- Half-ring that fills the gap between a toy robot's chest and chin, on the front side only. It should look like bare metal beside white shells.
- Datum: the head's turning axis, at the floor of the recess in the chest.
- Chest front: round recess, 43.9 mm across.
- Chest back: closes on the plane through the axis. On each side it has a rib from 18.8 to 25.4 mm off the axis, its underside 1.45 mm above the datum, starting 0.3 mm behind that plane.
- Neck: 12 mm across, turning 30° each way, with a 15 mm flange up to 1.9 mm above the datum.
- Chin: its underside is 9.6 mm above the datum.
- Load: a child's fingertips; it must not lift out.
- Indoors; 100,000 a year.

The two ribs on the chest's back can hold this piece, so it needs no screw. A lug at each end reaches 4 mm behind the parting plane. It is 1.3 mm high, which leaves 0.1 mm or more under the rib.

It is moulded in ABS and painted silver for the metal look. The skirt is 43.6 mm across, 0.15 mm clear of the recess all round. Above it the body is a 45° cone that leans 13° forward. The inside is hollow and open below, with 1.5 mm walls, so the neck's flange turns freely under the roof.

The roof is 9.4 mm high at the axis, 0.2 mm under the chin, and falls 5° toward the front, where the gap widens. The neck's hole starts at 12.8 mm and tapers by 1° a side for the mould. At the roof it still clears the neck by 0.2 mm all round.

The part in CadQuery (millimetres):

```python
"""Collar."""

import math
import cadquery as cq

WALL = 1.5
COLLAR_Z = 178.3
COLLAR_R = 21.8
COLLAR_TILT = 13
COLLAR_TOP = 181.4
COLLAR_DIP = 5
COLLAR_LUG = (4, 1.3)  # length, height
SHELF_Z = 172
NECK_TOP_D = 12


def tan(angle):
    return math.tan(math.radians(angle))


def turned(profile):
    """A profile of (radius, height) revolved about the third axis."""
    return cq.Workplane("YZ").polyline(profile).close().revolve(360, (0, 0), (0, 1))


def peg(diameter, start, end, draft=1):
    """A round boss or hole of that diameter at start. It narrows toward end by the draft."""
    return turned([(0, start), (diameter / 2, start), (diameter / 2 - tan(draft) * (end - start), end), (0, end)])


def collar_body(wall=0):
    """A cone of 45 degrees that leans forward, cut off under the chin, on an upright skirt; with a wall, the room inside."""
    sunk = wall * math.sqrt(2)
    cone = (
        turned([(0, -16), (COLLAR_R + 16 - sunk, -16), (COLLAR_R - 10 - sunk, 10), (0, 10)])
        .rotate((0, 0, 0), (1, 0, 0), COLLAR_TILT)
        .translate((0, 0, COLLAR_Z - SHELF_Z))
    )
    top = COLLAR_TOP - SHELF_Z - wall
    front = (
        cq.Workplane("YZ")
        .polyline([(wall, -wall), (wall, top + wall * tan(COLLAR_DIP)), (-30, top - 30 * tan(COLLAR_DIP)), (-30, -wall)])
        .close()
        .extrude(30, both=True)
    )
    return cone.intersect(front).intersect(peg(2 * (COLLAR_R - wall), -wall, 18))


length, height = COLLAR_LUG
inner, outer = COLLAR_R - WALL - 0.1, COLLAR_R - 0.15
narrow = 2 * height * tan(2)
lug = (
    cq.Workplane("XY", origin=((inner + outer) / 2, (length - 1) / 2, 0))
    .rect(outer - inner, length + 1)
    .workplane(offset=height)
    .rect(outer - inner - narrow, length + 1 - narrow)
    .loft(ruled=True)
)

result = (
    collar_body()
    .cut(collar_body(WALL))
    .union(lug)  # lugs
    .union(lug.mirror("YZ"))
    .cut(peg(NECK_TOP_D + 0.8, 0, 12))
)
```
